Please design the piece on top of a fixed column that guides a sliding round rack and carries its pinion.

Datum: rack axis, at this part's underside; mm.
- Column: its spigot, 24.47 across, fills the first 12 of height. An M5 set screw holds it from the back, at height 6.
- Rack: 17.96 across. An M5 guide screw enters from the left at height 22, an M6 lock screw from the back at 24.
- Pinion: axis crosswise, 13.3 in front, height 22. Teeth 14.6 across, 14 wide, centred. To the right follows a 5.96 journal, 4.5 long. To the left, a 14.96 bush reaches from 7 to 16.3, fixed by an M4 screw from above at 11 left. A turning washer runs on its end.

The load is 40 N down, 97 in front. An arm comes down to height 40. We need 1,000 a year, for a fume hood.

The bores must stay in line with each other, so the housing is one aluminium block, 30 × 42 × 34 mm. The rack and column bores are milled in one set-up and the pinion's seats in another.

Above the spigot, 22 mm of 18 mm bore guide the rack. The load's moment, 40 × 97 = 3,900 N mm, gives about 180 N at each end of it, which is light.

The pinion goes in from the left through a 15 mm bore, which opens into the rack's bore for the mesh. Its journal runs in a blind 6 mm hole, so the right face stays closed. The bush bore leaves 2.5 mm above the column's bore, 1.7 mm at the front and 4.5 mm of thread for the top screw. The left face stops at 15 mm, so the bush stands 1.3 mm proud and the washer never rubs on the housing.

CAD program (FreeCAD, mm):

```python
"""Gear housing."""

import math
import FreeCAD as App
import Part
from FreeCAD import Vector

HOUSING_W, HOUSING_H, HOUSING_FRONT, HOUSING_BACK, SPIGOT = 30, 34, -22.5, 19.5, 12
SPIGOT_D = 24.5
RACK_D = 18
RACK_FLAT = 8
MODULE = 1
TEETH = 12
SHIFT = 0.3
FACE = 14
PINION_Y, PINION_Z, LOCK_Z = -(RACK_FLAT - MODULE + MODULE * (TEETH / 2 + SHIFT)), 22, 24
JOURNAL_D = 6
JOURNAL_L = 4.5
BUSH_D = 15
BUSH_SCREW_X = -11
POCKET_X = FACE / 2 + 0.2
UP = Vector(0, 0, 1)
LEFT = Vector(-1, 0, 0)
RIGHT = Vector(1, 0, 0)
BACK = Vector(0, 1, 0)


def tan(degrees):
    return math.tan(math.radians(degrees))


def drilled(d, depth, start, direction, point=True):
    """A hole from start along direction, ending in a 140 degree point."""
    hole = Part.makeCylinder(d / 2, depth, start, direction)
    if point:
        tip = Part.makeCone(d / 2, 0, d / 2 * tan(20), start + direction * depth, direction)
        hole = hole.fuse(tip)
    return hole


housing = Part.makeBox(HOUSING_W, HOUSING_BACK - HOUSING_FRONT, HOUSING_H,
                       Vector(-HOUSING_W / 2, HOUSING_FRONT, 0))
upright = [e for e in housing.Edges if e.BoundBox.ZLength > HOUSING_H / 2]
housing = housing.makeChamfer(0.5, upright)
housing = housing.cut(Part.makeCylinder(RACK_D / 2, HOUSING_H))
housing = housing.cut(Part.makeCylinder(SPIGOT_D / 2, SPIGOT))
housing = housing.cut(drilled(BUSH_D, HOUSING_W / 2 + POCKET_X,
                              Vector(-HOUSING_W / 2, PINION_Y, PINION_Z), RIGHT, point=False))
housing = housing.cut(drilled(JOURNAL_D, POCKET_X + JOURNAL_L + 0.8,
                              Vector(0, PINION_Y, PINION_Z), RIGHT))
for d, place, direction in ((4, Vector(BUSH_SCREW_X, PINION_Y, PINION_Z), UP),
                            (5, Vector(0, 0, PINION_Z), LEFT),
                            (6, Vector(0, 0, LOCK_Z), BACK),
                            (5, Vector(0, 0, SPIGOT / 2), BACK)):
    housing = housing.cut(Part.makeCylinder(d / 2, HOUSING_H, place, direction))

result = housing.removeSplitter()
Part.show(result)
```
